- Job: pass the thrust of a rolled ball screw to its bearings. The screw has no full shoulder of its own, because its groove runs out at the end of the thread.
- Datum: the front face of the bearing's inner ring; x toward the thread.
- Screw: 8 mm up to x 0.5, then 8.52 mm up to x 7, where the 12 mm thread starts (root 9.9).
- Bearing: inner ring 8 bore and 12.5 outside. The outer ring stands still and mustn't be touched.
- Surroundings: a fixed 14 mm bore.
- Load: 1,270 N along the axis, at 3,000 rpm. The bearing's face must run square.
- Quantity: 400 a year.

The ring fills the 7 mm between bearing and thread, so the thrust goes straight through it. It is turned from free-cutting steel, and the bore is reamed in the same chucking as the bearing's face, which keeps that face square.

The outside is 12.4 mm: just inside the inner ring's 12.5, and 0.8 mm clear of the fixed bore. After 0.3 mm chamfers the bearing's face carries 1,270 / 44 = 29 MPa. At the thread, even the root circle alone gives 1,270 / 11.9 = 107 MPa.

An 8.5 mm bore grips the 8.52 mm seat by 0.02 mm. That stretches the bore to about 206,000 x 0.02 / 8.5 x 0.735 = 356 MPa. The grip also presses on the bore with 206,000 x 0.02 / 8.5 x 0.265 = 128 MPa, and together they make √(356² + 356 x 128 + 128²) = 434 MPa, a little over the 410 MPa or so at which cold-drawn bar may yield. The skin of the bore then gives slightly and the ring still grips, but there is nothing in hand, so the tolerances mustn't add to the grip.

The model, in OpenSCAD:

```openscad
// Shoulder ring. Its z is the brief's x: from the bearing's face toward the thread.

$fn = 96;

EDGE = 0.3;
THRUST_W = 7;
THRUST_X = 3;
THRUST_END = THRUST_X + 2 * THRUST_W;
GROOVE_X = 24;
SHOULDER_D = 12.4;
SHOULDER_BORE = 8.5;
SHOULDER_L = GROOVE_X - THRUST_END;

// Half section of a ring, chamfered by edge at all four corners.
module ring_profile(outside, inside, length, edge) {
    ro = outside / 2;
    ri = inside / 2;
    polygon([
        [ri + edge, 0],
        [ro - edge, 0],
        [ro, edge],
        [ro, length - edge],
        [ro - edge, length],
        [ri + edge, length],
        [ri, length - edge],
        [ri, edge]
    ]);
}

rotate_extrude()
    ring_profile(SHOULDER_D, SHOULDER_BORE, SHOULDER_L, EDGE);
```
